- Centres a fixed plate on a slowly turning hollow shaft in a robot joint, so that the encoder readers on the plate keep their distance from the magnet rings.
- Plate: aluminium, 1.9 mm thick, with a bore of Ø14.
- Shaft: steel journal Ø10.8, running from 1.8 mm below the plate to 1.3 mm above it.
- Just above the journal a magnet ring of Ø24 turns with the shaft. Its face is 1.3 mm from the plate's top.
- Below the plate a second magnet ring of Ø24 turns with the motor, much faster. Its face is 0.6 mm from the plate's underside.
- Speed: up to 30 rpm, back and forth. Side load is light.
- No lubrication after assembly.
- The plate is centred by this part first, and then screwed down.
- 9,000 a year, six in each arm.

At 30 rpm the journal slides at only 17 mm/s under almost no load, so a ball bearing would be wasted and a dry plastic bush is enough. Acetal slides well on steel and machines cleanly.

The bore is what matters, so the ring is turned. Its outside is Ø14.1 for a press fit in the plate. Pressing closes the bore by about as much, so I turn it to Ø10.94 and it ends near Ø10.84. That leaves 0.02 mm of radial play on the journal, close enough to centre the readers.

A shoulder of Ø16.1 stops the ring on the plate. It is only 0.9 mm high, which leaves 0.4 mm to the turning magnet ring. The body is as long as the plate is thick, so nothing sticks out below. Small chamfers lead the ring into the plate and the journal into the ring.

The model, in CadQuery:

```python
"""Support ring."""

import cadquery as cq

FIT = 0.02
SHAFT_JOURNAL = (10.8, 5)
SUPPORT_T = 1.9
SUPPORT_BORE, SUPPORT_PRESS = 14, 0.05


def support_ring():
    """Pressed into the plate, which closes its bore by as much. It centres the plate and its readers on the shaft before the plate is screwed down."""
    bore, r = SHAFT_JOURNAL[0] / 2 + SUPPORT_PRESS + FIT, SUPPORT_BORE / 2 + SUPPORT_PRESS
    return (
        cq.Workplane("XZ")
        .polyline([
            (bore + 0.2, -SUPPORT_T),
            (r - 0.3, -SUPPORT_T),
            (r, -SUPPORT_T + 0.3),
            (r, 0),
            (r + 1, 0),
            (r + 1, 0.9),
            (bore, 0.9),
            (bore, -SUPPORT_T + 0.2),
        ])
        .close()
        .revolve(360, (0, 0, 0), (0, 1, 0))
    )


result = support_ring()
```
